Two circuit boards sit in a bay in a robot's cast base, behind a removable steel plate. The joint must keep out oil mist and metal dust. Zero is the centre of the opening.

- Opening in the casting: 206 × 148 mm, corners of 14 mm.
- The machined face round it is flat over at least 246 × 180 mm.
- Plate: 276 × 186 mm, nearly 5 mm thick, flat.
- Six M5 screws pull it down, at 113 mm to left and right, and at 66 mm up, level and 66 mm down.
- The plate is taken off for service and goes back with the same seal.
- Indoors, in a welding cell.
- 300 sets a year.

Both faces are flat, so a flat sheet seal is enough, and neither casting nor plate needs a groove. NBR stands the oil mist. At 300 a year it is laser-cut from sheet, with no die to pay for.

The sheet is 1 mm thick and is squeezed to 0.8 mm. That takes up small waves in the plate and still lets the rubber recover for the next time.

The inner edge follows the opening. The outside is 242 × 172 mm, inside both the flat face and the plate. This gives a band 18 mm wide at the sides, where six 5.5 mm holes pass the screws with rubber on both sides of them. Along top and bottom the band is only 12 mm, which takes less force to squeeze.

The six screws at the sides are not enough: with them alone, the plate would have to bridge 226 mm along top and bottom. Squeezed by a fifth, NBR of 60 Shore A pushes back with at least 0.8 MPa, which is about 10 N on each millimetre of the 12 mm band. Half the plate, 93 mm high and 4.76 mm thick, would bow by 1.9 mm under that load, and by 0.4 mm even if its ends could not tilt. The squeeze is only 0.2 mm, so the middle of the top and bottom would be left with little or none, and mist and dust could get in.

So the seal has four more 5.5 mm holes, at 38 mm to left and right and 80 mm up and down, for M5 screws like the other six. The casting's designer is asked for four blind M5 threads at these places, 8 mm deep, and the plate's designer for four 5.5 mm holes. The screws along top and bottom then stand about 76 mm apart, and 3.25 mm of rubber is left on both sides of each new hole. Below its opening for the power socket the plate is only a strip 29 mm high. Taken alone, that strip bows by about 0.08 mm between two screws at 10 N on each millimetre, and by about 0.16 mm if the rubber pushes back twice as hard, so some of the 0.2 mm of squeeze is left even there. It is the place to look at first if dust gets in.

CAD program (build123d, mm):

```python
"""Panel gasket."""

import math
from collections import namedtuple
from functools import cache
from build123d import *

LEAD = -0.5
PITCH = {3: 0.5, 4: 0.7, 5: 0.8, 6: 1, 8: 1.25, 10: 1.5, 12: 1.75, 16: 2}
CLEARANCE = {3: 3.4, 4: 4.5, 5: 5.5, 6: 6.6, 8: 9, 10: 11, 12: 13.5, 16: 18.5}
COUNTERBORE = {4: 8, 5: 10, 6: 11, 8: 15, 10: 18, 12: 20, 16: 34}
THICK = 4.76
GASKET, SQUEEZED = 1, 0.8
BASE_REAR = -288
HATCH = (206, 148, 14)
PANEL_GASKET = (242, 172, 8)
PANEL_Z = 110


def on_x(x, way=1, y=0, z=0):
    """The plane across X that looks along way; its own x is the link's Y."""
    return Plane((x, y, z), (0, 1, 0), (way, 0, 0))


def on_z(z, way=1, x=0, y=0):
    return Plane((x, y, z), (1, 0, 0), (0, 0, way))


def square(across, along=None):
    return [(a * across / 2, b * (along or across) / 2) for a, b in ((1, 1), (-1, 1), (-1, -1), (1, -1))]


def outline(points, radius=0.0):
    """A face through the points; radius rounds the corners that have no third number."""
    spots, corners, edges = [Vector(*p[:2]) for p in points], [], []
    for k, at in enumerate(spots):
        r = points[k][2] if len(points[k]) > 2 else radius
        back, on = (spots[k - 1] - at).normalized(), (spots[(k + 1) % len(spots)] - at).normalized()
        half = math.radians(back.get_angle(on)) / 2
        if r > 0:
            corners.append((at + back * (r / math.tan(half)), at + (back + on).normalized() * (r / math.sin(half) - r), at + on * (r / math.tan(half))))
        else:
            corners.append((at - back * r, at - on * r) if r else (at,))
    for corner, following in zip(corners, corners[1:] + corners[:1]):
        if len(corner) > 1:
            edges.append(Edge.make_three_point_arc(*corner) if len(corner) > 2 else Edge.make_line(*corner))
        edges.append(Edge.make_line(corner[-1], following[0]))
    face = Face(Wire(edges))
    return face if face.normal_at().Z > 0 else -face


def plate(width, height, radius, centre=(0, 0)):
    return outline([(centre[0] + u, centre[1] + v) for u, v in square(width, height)], radius)


def turned(profile, plane=Plane.XY, mode=Mode.ADD):
    """Revolves the (radius, height) profile about the plane's normal."""
    section = Plane(plane.origin, plane.x_dir, -plane.y_dir) * outline(profile)
    return revolve(section, Axis(plane.origin, plane.z_dir), mode=mode)


def prism(face, plane, height, taper=0.0, mode=Mode.ADD):
    """Extrudes the face from the plane along its normal, or against it if height is negative."""
    way = plane.z_dir * math.copysign(1, height)
    if not taper:
        return extrude(plane * face, abs(height), way, mode=mode)
    straight = Solid.extrude((plane * face).face(), way * abs(height))
    walls = [wall for wall in straight.faces() if abs(wall.normal_at().dot(way)) < 0.5]
    return add(straight.draft(walls, Plane(plane.origin, z_dir=way), taper), mode=mode)


Holes = namedtuple("Holes", "kind plane spots d depth pitch through", defaults=[0, False])


def drilled(plane, spots, d, depth):
    return Holes("drill", plane, spots, d, depth, 0, True)


def tapped(plane, spots, size, depth, pitch=0, through=False):
    return Holes("tap", plane, spots, size, depth, pitch or PITCH[size], through)


def spotfaced(plane, spots, d, height):
    """A flat seat at the plane, cleared to that height above it."""
    return Holes("spot", plane.offset(height), spots, d, height)


def drill(*tables):
    """Cuts the holes. Under a blind thread or reamed hole the drill goes on a little."""
    for holes in tables:
        r, floor = holes.d / 2, -holes.depth
        profile = [(0, 0), (r - LEAD, 0), (r, LEAD), (r, floor)] if holes.kind == "bore" else [(0, 0), (r, 0), (r, floor)]
        if holes.kind == "drill" and not holes.through:
            floor -= 0.6 * r
        elif holes.kind in ("tap", "ream") and not holes.through:
            core = r - (holes.pitch or 0.2) / 2
            profile += [(core, floor), (core, floor := floor - (3 * holes.pitch or 1))]
        with BuildPart(mode=Mode.PRIVATE) as cutter:
            turned([*profile, (0, floor)])
        add([holes.plane.location * Pos(*spot) * cutter.part for spot in holes.spots], mode=Mode.SUBTRACT)


class Screws(namedtuple("Screws", "plane spots size length grip head", defaults=["Screw"])):
    """Screws whose heads bear on the plane, and that pass through grip before their thread takes hold."""

    def clear(self):
        return drilled(self.plane, self.spots, CLEARANCE[self.size], self.grip)

    def seats(self, height):
        return spotfaced(self.plane, self.spots, COUNTERBORE[self.size], height)

    def threads(self, through=0):
        return tapped(self.plane.offset(-self.grip), self.spots, self.size, through or math.ceil(self.length - self.grip + 1.5 * PITCH[self.size]), through=bool(through))

    def seen_from(self, plane):
        """The same screws in the coordinates of a piece that stands on that plane."""
        return self._replace(plane=Plane(plane.location.inverse() * self.plane.location))


PANEL_FACE = on_x(BASE_REAR, -1, 0, PANEL_Z)
PANEL_SEAT = PANEL_FACE.offset(SQUEEZED)
PANEL_SCREWS = Screws(PANEL_SEAT.offset(THICK), [(u, v) for u in (-113, 113) for v in (-66, 0, 66)] + square(76, 160), 5, 12, THICK + SQUEEZED, "Button screw")  # the last four keep the plate from bowing along top and bottom


@cache
def make_panel_gasket():
    with BuildPart() as gasket:
        prism(plate(*PANEL_GASKET), Plane.XY, GASKET)
        prism(plate(*HATCH), Plane.XY, GASKET, mode=Mode.SUBTRACT)
        drill(drilled(on_z(GASKET), PANEL_SCREWS.spots, CLEARANCE[5], GASKET))
    return gasket.part


result = make_panel_gasket()
```
